A servo motor's encoder needs a lid that keeps water out to IP67 and carries the encoder's connector, within a 60 mm square and 20 mm of length; 50,000 are made a year. From the joint face and the shaft's axis, it fits over a 54.75 mm spigot 3.5 mm long whose groove, 53.5 mm across, holds a 1 mm O-ring; four M2.5 x 16 screws enter threads 8.5 mm deep on a 63 mm circle from 59°, M5 bolt heads pass at 45° on a 70 mm circle, and the electronics, 46 mm across, rise to 13.5 mm. On the 0° side the connector's gasket covers 20.5 x 15.2 mm centred 8.5 mm off the axis at 8.8 mm, with a 9 x 3.6 mm opening at 12 mm and two 2.2 mm thread-forming screws, 8 mm apart, at 6.2 mm.

The load is small and the shape busy, which suits a moulding. I use flame-retardant PBT with 30 % glass, stiff enough to hold a round sealing bore. The cover is 17 mm long with a 2 mm end wall, 1.5 mm clear of the electronics.

The bore is 55 mm and squeezes the O-ring by a quarter of its cord, with a flared mouth so that the cord isn't cut. The screw heads sit in open corner recesses, 8.5 mm from the joint. Behind each recess the wall swells inward, so it stays 2 mm thick and watertight.

A slide forms the connector's opening and two pilot holes. These are blind, 5.3 mm deep, and each is backed by a rib 4.6 mm wide, since the side wall alone is too thin for the thread. The other thick corners are cored out with 3.6 mm holes to limit sink. The outside has 1° of draft.

CAD program (build123d, mm):

```python
"""Encoder cover."""

import functools
import math
from build123d import *

BODY = 60
MOUNT_CIRCLE = 70
MOUNT_ANGLE = 45
COVER_Z = 93
REAR_Z = 110
COVER_L = REAR_Z - COVER_Z
HOLLOW_R, EDGE_R = 5, 1.5  # corner hollows about the mounting holes, and their edges
SCREW_CIRCLE, SCREW_OFFSET = 63, 14
TIE_ANGLE, COVER_ANGLE = MOUNT_ANGLE - SCREW_OFFSET, MOUNT_ANGLE + SCREW_OFFSET
RECESS_W, RECESS_Z = 8.2, 101.5  # for the heads of the cover screws
COVER_EDGE_R, COVER_HOLLOW = 0.6, 0.4  # the cover's rear edge, and how much wider its corner hollows are
M25_CLEAR = 2.9
OUTER_DRAFT = 1
LONG_DRAFT = 0.5
COVER_SPIGOT_L = 3.5
COVER_BORE, COVER_WALL = 55, 2
CORING_D, CORING_DEPTH = 3.6, 14.5
SIGNAL_Y = 8.5
SIGNAL_PINS_Z = 105
SIGNAL_WINDOW = (9, 3.6)
SIGNAL_SCREWS = 8
SIGNAL_SCREW_Z = 99.2
TAPPING_PILOT = 1.75
TAPPING_DEPTH = 5.3
SIGNAL_RIB_AT = 23.6
SIGNAL_RIB_W = 4.6


def polar(radius, angle):
    return radius * math.cos(math.radians(angle)), radius * math.sin(math.radians(angle))


def spots(circle, count, angle):
    """Evenly spaced points on a pitch circle."""
    return [polar(circle / 2, angle + k * 360 / count) for k in range(count)]


def slope(angle):
    return math.tan(math.radians(angle))


TIES, COVER_SCREWS = spots(SCREW_CIRCLE, 4, TIE_ANGLE), spots(SCREW_CIRCLE, 4, COVER_ANGLE)
MOUNTS = spots(MOUNT_CIRCLE, 4, MOUNT_ANGLE)
SIGNAL_SCREW_YS = [SIGNAL_Y + side * SIGNAL_SCREWS / 2 for side in (-1, 1)]


def half_section(*points):
    """The half section of a round feature, from (diameter, z) corners."""
    with BuildSketch(Plane.XZ) as section:
        with BuildLine():
            Polyline([(d / 2, z) for d, z in points], close=True)
        make_face()
    return section.sketch


def circles(places, d, z):
    with BuildSketch(Plane.XY.offset(z)) as sketch:
        with Locations(*places):
            Circle(d / 2)
    return sketch.sketch


def body_outline(width, z, hollow=HOLLOW_R):
    """The square body with its corners hollowed for the mounting bolts."""
    reach = BODY / 3
    with BuildSketch(Plane.XY.offset(z)) as sketch:
        Rectangle(width, width)
        pitch = 2 * (MOUNTS[0][0] - hollow) + reach
        with GridLocations(pitch, pitch, 2, 2):
            RectangleRounded(reach, reach, hollow, mode=Mode.SUBTRACT)
        fillet([v for v in sketch.vertices() if max(abs(v.X), abs(v.Y)) > width / 2 - 0.01], EDGE_R)
    return sketch.sketch


def side_plane(x, y, z, draft=0):
    """A plane on the receptacle side: its x runs across the motor, its y to the rear."""
    return Plane((x, y, z), x_dir=(0, 1, 0), z_dir=(1, 0, slope(draft)))


def cover_recesses(z):
    """Four recesses that take the corner off beside each cover screw."""
    x, y = COVER_SCREWS[0]
    with BuildSketch(Plane.XY.offset(z)) as sketch:
        with PolarLocations(0, 4):
            with Locations((x, y + RECESS_W / 2)):
                SlotCenterToCenter(RECESS_W, RECESS_W, rotation=90)
    return sketch.sketch


@functools.cache
def cover_shell():
    """The cover without the openings in its side."""
    floor, seat, inner = RECESS_Z - COVER_Z, COVER_SPIGOT_L + 0.5, COVER_L - COVER_WALL
    with BuildPart() as shell:
        extrude(body_outline(BODY, 0, HOLLOW_R + COVER_HOLLOW), COVER_L, taper=OUTER_DRAFT)
        fillet(shell.edges().group_by(Axis.Z)[-1], COVER_EDGE_R)
        revolve(half_section((0, 0), (COVER_BORE + 0.8, 0), (COVER_BORE + 0.04, 0.7), (COVER_BORE - 0.04, seat), (COVER_BORE - 0.5, inner - 1), (COVER_BORE - 2.5, inner), (0, inner)), Axis.Z, mode=Mode.SUBTRACT)
        # the wall swells inward behind each recess
        with BuildPart(mode=Mode.PRIVATE) as swells:
            extrude(circles(COVER_SCREWS, RECESS_W + 2 * COVER_WALL, inner + 0.5), floor - COVER_WALL - inner - 0.5, taper=OUTER_DRAFT)
            extrude(circles([(0, 0)], COVER_BORE + 1, 0), COVER_L, mode=Mode.INTERSECT)
        add(swells.part)
        # a rib behind each screw of the receptacle
        with BuildSketch(Plane.XY.offset(inner + 0.5)):
            with Locations(*[(SIGNAL_RIB_AT, y) for y in SIGNAL_SCREW_YS]):
                Rectangle(BODY / 2 - COVER_WALL / 2 - SIGNAL_RIB_AT, SIGNAL_RIB_W, align=(Align.MIN, Align.CENTER))
        extrude(amount=seat - inner - 0.5, taper=LONG_DRAFT)
        extrude(cover_recesses(COVER_L), floor - COVER_L, taper=OUTER_DRAFT, mode=Mode.SUBTRACT)
        extrude(circles(COVER_SCREWS, M25_CLEAR + 0.15, 0), floor, taper=LONG_DRAFT, mode=Mode.SUBTRACT)
        extrude(circles(TIES, CORING_D, 0), CORING_DEPTH, taper=OUTER_DRAFT, mode=Mode.SUBTRACT)
    return shell.part


def cover_openings():
    """The window and the two blind pilot holes of the encoder receptacle."""
    with BuildPart() as openings:
        with BuildSketch(side_plane(BODY / 2, SIGNAL_Y, SIGNAL_PINS_Z - COVER_Z)):
            RectangleRounded(*SIGNAL_WINDOW, 1)
        extrude(amount=-7, taper=OUTER_DRAFT)
        with BuildSketch(side_plane(BODY / 2, SIGNAL_Y, SIGNAL_SCREW_Z - COVER_Z)):
            with GridLocations(SIGNAL_SCREWS, 0, 2, 1):
                Circle(TAPPING_PILOT / 2 + 0.03)
        extrude(amount=-TAPPING_DEPTH, taper=LONG_DRAFT)
    return openings.part


with BuildPart() as cover:
    add(cover_shell())
    add(cover_openings(), mode=Mode.SUBTRACT)

result = cover.part
```
